Where two slotted aluminium rails meet at each corner of a cart's deck, a gap 30 x 30 mm in plan and 60 high is left open, with sawn edges that catch hands and clothes. The side rail ends at the gap and offers two round cores of 6.8 mm, 30 apart and each 15 from its top or bottom edge; a deck panel lies directly over the gap. The piece that closes it takes sun, rain and the odd knock from a doorway but no steady load, has to suit left and right corners alike, and is needed 400 times a year.

The part is small and hollow and has the same shape at all four corners, so one modest mould covers it. ASA keeps its colour and toughness in sunlight.

It is a box open toward the side rail, with 2.5 mm walls and 1 degree of draft. The height is 59.6 mm, which keeps it clear of the deck panel. Only the outer upright edge is rounded, by 8 mm, where people brush past. Top and bottom are alike, so turning the cap over changes its hand.

Two cross-shaped pegs rise from the closed face and stand 8.5 mm beyond the open edge, into the rail's cores. Crossed ribs 2 mm thick leave shallower sink marks on the outside than solid pegs would. They taper to between 6.4 and 6.2 mm in the 6.8 mm cores, so they slide in easily and glue fills the rest. No screw shows.

The model, in CadQuery:

```python
"""Corner cap. Closes the corner between two rails; its cross-shaped pegs are glued into the side rail's cores.

Drawn lying on its closed face, z = 0. On the cart x is upright, +y points out from the deck's side, and +z points to the side rail.
"""

import math

import cadquery as cq

MOULD_WALL, MOULD_DRAFT = 2.5, 1
CELL = 30
CORE = 6.8
CORNER_CAP_H = 2 * CELL - 0.4  # clear of the panel


def corner_cap_body(wall):
    """The corner cap as a solid, less this wall."""
    height = CELL - wall
    length, width = CORNER_CAP_H - 2 * wall, CELL - 2 * wall
    draft = 2 * height * math.tan(math.radians(MOULD_DRAFT))
    return (
        cq.Workplane("XY", origin=(0, 0, wall))
        .rect(length - draft, width - draft)
        .workplane(offset=height)
        .rect(length, width)
        .loft(ruled=True)
        .faces("<Z")
        .edges(">Y")
        .fillet(8 - wall)
    )


part = corner_cap_body(0).cut(corner_cap_body(MOULD_WALL))
for size in ((CORE + 0.2, 2), (2, CORE + 0.2)):
    pegs = (
        cq.Workplane("XY", origin=(0, 0, MOULD_WALL))
        .pushPoints([(-CELL / 2, 0), (CELL / 2, 0)])
        .rect(*size)
        .extrude(CELL + 6, taper=0.6)
    )
    part = part.union(pegs)

result = part
```
